The tail cone of a small aircraft's pod is two PC-ABS shells, 1.2 mm thick, that meet edge to edge on the centreline. Along the bottom seam we need something inside that lines up the edges and carries the joint through landing jolts. Measured from the nose (y) and up from the belly datum (z), the cone's outside is 26 mm in half width with its lowest point at z 28 at y 500, then 20 and z 30 at y 550, and 16 and z 31 at y 600; the underside is close to half an ellipse, widest at z 54, 47 and 46. The belly opening's rim ends at y 496, a boom socket starts at y 590, and a 20.6 mm tube runs above the seam with its axis at z 46. We build 150 aircraft a year.

The joint needs a lap, because two 1.2 mm edges alone give almost no glue area. A strip 12 mm wide puts 6 mm behind each shell. It runs from y 498 to 588, between the belly rim and the boom socket, so each side gets about 540 mm² of bond.

It is thermoformed from PC-ABS like the shells, so one adhesive suits both and they expand together. Its outer face follows the inside of the cone with 0.2 mm left for glue. That curve is what pulls the two edges level, which a flat strip could not do.

At 0.8 mm it is thinner than the shells. Its top lies near z 33, about 2.5 mm under the tube.

The model, in FreeCAD:

```python
"""Keel strip."""

import math
import FreeCAD as App
import Part
from FreeCAD import Vector

BOOM_Z = 46
COLLAR_Y, NOSE_Y, POD_END = 90, 122, 676
COLLAR = ((COLLAR_Y, 42, 56, 140, 98, 2, 2), (93, 43, 49, 140, 96, 2, 2.1), (99, 45, 40, 140, 93, 2.1, 2.4),
          (109, 47, 33, 140, 90, 2.2, 2.7), (NOSE_Y, 48, 30, 140, 88, 2.2, 2.9))
POD = (COLLAR[-1], (152, 50, 27, 140, 85, 2.4, 3.1), (190, 52, 19, 140, 82, 2.5, 3.4), (235, 53, 15, 140, 80, 2.5, 3.5),
       (300, 53, 14, 140, 80, 2.5, 3.5), (370, 51, 14, 138, 78, 2.5, 3.5), (420, 45, 17, 130, 72, 2.4, 3.2), (460, 35, 21, 112, 62, 2.1, 2.7),
       (500, 26, 28, 86, 54, 2, 2.3), (550, 20, 30, 63, 47, 2, 2), (600, 16, 31, 61, BOOM_Z, 2, 2), (650, 14, 32, 60, BOOM_Z, 2, 2),
       (POD_END, 14, 32, 60, BOOM_Z, 2, 2))
POD_WALL = 1.2
LINING = POD_WALL + 0.2  # depth of what is bonded inside the pod
STRIP, STRIP_W = 0.8, 12  # strips behind the pod's seam


def between(rows, at):
    """The row at a station, on curves that pass through the given rows and never overshoot them."""
    k = max(0, min(len(rows) - 2, sum(r[0] <= at for r in rows) - 1))
    rates = [[(v - u) / (b[0] - a[0]) for u, v in zip(a, b)] for a, b in zip(rows, rows[1:])]
    slopes = [rates[0], *([2 * p * q / (p + q) if p * q > 0 else 0 for p, q in zip(a, b)] for a, b in zip(rates, rates[1:])), rates[-1]]
    h = rows[k + 1][0] - rows[k][0]
    t = (at - rows[k][0]) / h
    return [(1 + 2 * t) * (1 - t) ** 2 * a + t * (1 - t) ** 2 * h * p + t * t * (3 - 2 * t) * b + t * t * (t - 1) * h * q
            for a, b, p, q in zip(rows[k], rows[k + 1], slopes[k], slopes[k + 1])]


def steps(a, b, count):
    return [a + (b - a) * k / count for k in range(count + 1)]


def hoop(points):
    """A smooth closed outline."""
    curve = Part.BSplineCurve()
    curve.interpolate(Points=points, PeriodicFlag=True, Parameters=[float(k) for k in range(len(points) + 1)])
    return Part.Wire([curve.toShape()])


def inset(outline, station, wall, axis):
    """The points of outline(station), moved inward in their plane until the wall, square to the surface, is as given."""
    here, before, after = ([Vector(*p) for p in outline(station + d)] for d in (0, -0.5, 0.5))
    middle, moved = sum(here, Vector()) * (1 / len(here)), []
    for k, point in enumerate(here):
        out = (here[(k + 1) % len(here)] - here[k - 1]).cross(Vector(*axis))
        out.normalize()
        out = out * math.copysign(1, out.dot(point - middle))
        moved.append(point - out * (wall * math.hypot(1, (after[k] - before[k]).dot(out))))
    return moved


def pod_outline(y):
    _, half, low, high, mid, above, below = between(POD, y)
    points = []
    for turn in steps(math.pi, 3 * math.pi, 28)[:-1]:
        c, s = math.cos(turn), math.sin(turn)
        power, rise = (above, high - mid) if s > 0 else (below, mid - low)
        reach = (abs(c) ** power + abs(s) ** power) ** (-1 / power)
        points.append((half * reach * c, y, mid + rise * reach * s))
    return points


def hull(wall=0.0):
    sections = [hoop(inset(pod_outline, y, wall, (0, 1, 0))) for y in steps(NOSE_Y - 8, POD_END + 8, 30)]
    return Part.makeLoft(sections, True, False, False, 8)


y0 = 498
y1 = 588
z0 = 20
z1 = 40

block = Part.makeBox(STRIP_W, y1 - y0, z1 - z0, Vector(-STRIP_W / 2, y0, z0))
strip = hull(LINING).common(block).cut(hull(LINING + STRIP))

result = strip
Part.show(result)
```
